This upright panel closes the back of a screw feeder's cabinet, 247 mm wide and 198.5 mm high inside, and carries its lid; 400 a year, indoors. Seen from behind, with x from the middle and z from the 10 mm base plate's underside, M4 screws sit at x ±75, z 5 (base plate), ±47.5 and ±72.5, 159 (hinges), ±23, 143 (lid stop, 76 mm wide), −49 and −75, 130 (air filter) and ±105.5, 186 (lid ledge); a C14 inlet, 27.5 x 47.5 mm with M3 screws 40 mm apart, is at 92, 60, an M4 earth stud at 100, 110 and an 8 mm hose at −97.5, 130. The shut lid's flange, 177 mm wide, hangs in the panel's plane down to z 172, a push on the open lid puts up to 5.5 N m through the stop, and air must pass but no 12 mm finger.

The lid sets the thickness. If the stop's 5.5 N m bends only the strip behind it, less two 5.4 mm nut holes, 2 mm sheet sees 5,500/(65.2 x 2²/6) = 127 MPa. Sheet of 1.5 mm would see 225 MPa, and DC01 is only sure to stand about 140. Laser cutting makes all the openings without tooling.

- **Top:** a notch 178.6 mm wide gives the lid's flange 0.8 mm at each side and 1 mm below.
- **Sides:** flanges 12 mm deep stiffen the edges and stand on the base plate.
- **Hinges, stop and inlet:** their holes take pressed-in nuts, so the screws go in from outside with no tool behind.
- **Ledge screws:** the holes are 5.5 mm for M4, because the nuts' place depends on bends and welds.
- **Hose:** a 12 mm hole takes a grommet, so the sheet's edge can't cut the hose.
- **Air:** seven slots, 40 x 3 mm, let air through and keep fingers out.

The model, in FreeCAD:

```python
"""Rear panel, seen from behind; the places below have x as seen from the front, so it is mirrored.
y is the height over the floor; the base plate's underside lies at y = 75."""

import FreeCAD as App
import Part
from FreeCAD import Vector

SIDES = (-1, 1)
CLEAR = {2: 2.4, 3: 3.4, 4: 4.5, 5: 5.5}  # ISO 273 medium
COARSE = 5.5  # for M4 screws whose place depends on bends and welds
CLINCH = {3: (4.2, 6.3, 1.5), 4: (5.4, 7.9, 2)}  # shank, body, height
WIDTH = 250
HEIGHT = 200
BASE_Z, BASE_T = 75, 10
SHEET = 1.5  # thickness of the cabinet's cover, which the panel fits into
DECK, TOP = BASE_Z + BASE_T, BASE_Z + HEIGHT
INSIDE = WIDTH / 2 - SHEET
PANEL_GAP = 0.5
PANEL_FLANGE, REAR_T = 12, 2  # the rear panel is thicker, as it carries the hinges
ROOF = TOP - SHEET
EDGE_SCREW_Z = BASE_Z + BASE_T / 2
PANEL_SCREW_X = 75
LID_W = 177
LID_GAP = 0.8
LID_FLANGE = 28
LEDGE_W = 232
LEDGE_TAB = 21
LEDGE_SCREWS = [(s * (LEDGE_W - LEDGE_TAB) / 2, 261) for s in SIDES]
HINGE_X = 60
HINGE_HOLES = 25
HINGE_Z = TOP - LID_FLANGE - 0.5
LID_STOP_HOLES = 46
LID_STOP_SCREW_Z = 218
INLET, INLET_CUT, INLET_HOLES = (-92, 135), (27.5, 47.5), 40  # IEC 60320 C14
EARTH = (-100, 185)
FILTER = (62, 205)
FILTER_HOLES = 26
AIR_HOLE = (97.5, 205)
VENTS, VENT_SIZE, VENT_PITCH = (-20, 125), (40, 3), 8
GROMMET_HOLE = 12
HINGE_SCREW_X = [s * HINGE_X + t * HINGE_HOLES / 2 for s in SIDES for t in SIDES]


def block(x, y, z):
    """A box between limits."""
    return Part.makeBox(abs(x[1] - x[0]), abs(y[1] - y[0]), abs(z[1] - z[0]), Vector(min(x), min(y), min(z)))


def drill(places, d, depth):
    """Cylinders for holes into the face at z = 0."""
    return [Part.makeCylinder(d / 2, depth, Vector(x, y, -depth)) for x, y in places]


def bent(x, y, z, radius):
    """A box from -x to x, with its two upper edges along y rounded."""
    box = block((-x, x), y, z)
    edges = [e for e in box.Edges
             if abs(e.CenterOfMass.z - max(z)) < 1e-6 and abs(abs(e.CenterOfMass.x) - x) < 1e-6]
    return box.makeFillet(radius, edges)


def rounded(x, y, w, h, radius, depth):
    """A rectangular cutter with rounded corners, centred on x, y, down from z = 0."""
    box = block((x - w / 2, x + w / 2), (y - h / 2, y + h / 2), (-depth, 0))
    return box.makeFillet(radius, [e for e in box.Edges if e.BoundBox.ZLength > depth / 2])


def slot(x, y, length, width, depth):
    """An upright slot cutter, centred on x, y, down from z = 0."""
    r, h = width / 2, length / 2 - width / 2
    a, b = Vector(x + r, y - h, -depth), Vector(x + r, y + h, -depth)
    c, d = Vector(x - r, y + h, -depth), Vector(x - r, y - h, -depth)
    wire = Part.Wire([
        Part.LineSegment(a, b).toShape(),
        Part.Arc(b, Vector(x, y + h + r, -depth), c).toShape(),
        Part.LineSegment(c, d).toShape(),
        Part.Arc(d, Vector(x, y - h - r, -depth), a).toShape(),
    ])
    return Part.Face(wire).extrude(Vector(0, 0, depth))


def panel_blank(t):
    """An end panel, face at z = 0, y as the height over the floor; its side flanges stand on the base plate."""
    x, top = INSIDE - PANEL_GAP, ROOF - PANEL_GAP
    panel = bent(x, (BASE_Z, top), (-PANEL_FLANGE, 0), 2 * t)
    panel = panel.cut(bent(x - t, (BASE_Z - 1, top + 1), (-PANEL_FLANGE - 1, -t), t))
    for s in SIDES:
        panel = panel.cut(block((s * (x - 2 * t), s * INSIDE), (BASE_Z, DECK), (-PANEL_FLANGE, 0)))
    return panel.cut(drill([(s * PANEL_SCREW_X, EDGE_SCREW_Z) for s in SIDES], CLEAR[4], t))


nuts = [(x, HINGE_Z - HINGE_HOLES / 2) for x in HINGE_SCREW_X] + [(s * LID_STOP_HOLES / 2, LID_STOP_SCREW_Z) for s in SIDES]
cutters = []
for points, d in ((nuts, CLINCH[4][0]), ([(INLET[0] + s * INLET_HOLES / 2, INLET[1]) for s in SIDES], CLINCH[3][0]), ([EARTH], 4),
                  ([(FILTER[0] + s * FILTER_HOLES / 2, FILTER[1]) for s in SIDES], CLEAR[4]), (LEDGE_SCREWS, COARSE), ([AIR_HOLE], GROMMET_HOLE)):
    cutters += drill([(-x, z) for x, z in points], d, REAR_T)
cutters.append(rounded(-INLET[0], INLET[1], *INLET_CUT, 1.5, REAR_T))
for i in range(7):
    cutters.append(slot(-VENTS[0] + (i - 3) * VENT_PITCH, VENTS[1], *VENT_SIZE, REAR_T))
cutters.append(rounded(0, TOP, LID_W + 2 * LID_GAP, 2 * (LID_FLANGE + 1), 1, REAR_T))

result = panel_blank(REAR_T).cut(cutters)
Part.show(result)
```
